Fingertips turn this control to move a microscope stage from side to side, at about 40 N·mm and occasionally 1 N·m against a stop. It sits on a knurled steel spigot, 8.04 mm in diameter and 7.9 mm long, that rises from a shoulder; heights count from there. The stage's surface lies 1 mm below. A nylon washer bears on the spigot's end, and spring washers and hexagonal nuts up to 15 mm across stand above it. A separate dial, 34 mm in diameter, turns from 9.8 mm upward. The body's side is 21 mm from the axis and the specimen pane 22.5 mm. The user may wear gloves and wipes the stage with a damp cloth. Quantity: 1,000 a year.

A big rim keeps the finger force low: at 39 mm diameter, 40 N·mm needs only 2 N. That size also stays inside the body's side and clear of the pane.

The knob is moulded in black ABS as an open cup, 10.5 mm high, with a 2.4 mm floor and a draft of 1.5° outside, 1.9° inside and 3.1° on the hub. The cup leaves room for the washers and nuts, and its 35 mm mouth surrounds the dial's lower edge with 0.5 mm to spare. Inner corners at the floor have a 1 mm radius.

The hub is 7.5 mm high, so the spigot stands 0.4 mm proud and takes the washer's pressure. Its 8.0 mm bore is reamed after moulding for an even press fit. The 24 flutes are 0.6 mm deep and open at the top, so the part leaves the mould without slides.

The part in FreeCAD (millimetres):

```python
"""Large knob."""

from math import radians, tan

import FreeCAD as App
import Part
from FreeCAD import Vector

SLEEVE_D = 8
KNOB_D = 39
KNOB_H = 10.5
KNOB_WALL = 2.4
KNOB_FLUTES = 24
KNOB_HUB_H = 7.5
DIAL_D = 34
FLUTE_D, FLUTE_DEPTH, FLUTE_END, DRAFT = 4, 0.6, 3, 1.5


def turned(profile):
    """A profile of (radius, height), revolved about z."""
    points = [Vector(x, 0, z) for x, z in profile]
    section = Part.Face(Part.makePolygon(points + points[:1]))
    return section.revolve(Vector(0, 0, 0), Vector(0, 0, 1), 360)


def flutes(radius, height, taper, count):
    """Round-ended grooves, open at the top of a tapered wall."""
    end = Part.makeSphere(FLUTE_D / 2, Vector(0, 0, 0), Vector(0, 0, 1), -90, 0, 360)
    flute = end.fuse(Part.makeCylinder(FLUTE_D / 2, height))
    place = App.Placement(Vector(radius + FLUTE_D / 2 - FLUTE_DEPTH, 0, 0),
                          App.Rotation(Vector(0, 1, 0), -taper))
    place = place * App.Placement(Vector(0, 0, FLUTE_END), App.Rotation())
    flute = flute.transformed(place.toMatrix())
    return [flute.rotated(Vector(0, 0, 0), Vector(0, 0, 1), i * 360 / count) for i in range(count)]


r, bore, lean = KNOB_D / 2, SLEEVE_D / 2, KNOB_H * tan(radians(DRAFT))
mouth = DIAL_D / 2 + 0.5
knob = turned([(bore, 0), (r, 0), (r - lean, KNOB_H), (mouth, KNOB_H), (mouth - lean, KNOB_WALL),
               (bore + KNOB_WALL + lean, KNOB_WALL), (bore + KNOB_WALL, KNOB_HUB_H), (bore, KNOB_HUB_H)])
knob = knob.makeFillet(1, [e for e in knob.Edges if abs(e.CenterOfMass.z - KNOB_WALL) < 1e-4])
knob = knob.cut(flutes(r, KNOB_H, DRAFT, KNOB_FLUTES))

result = knob
Part.show(result)
```
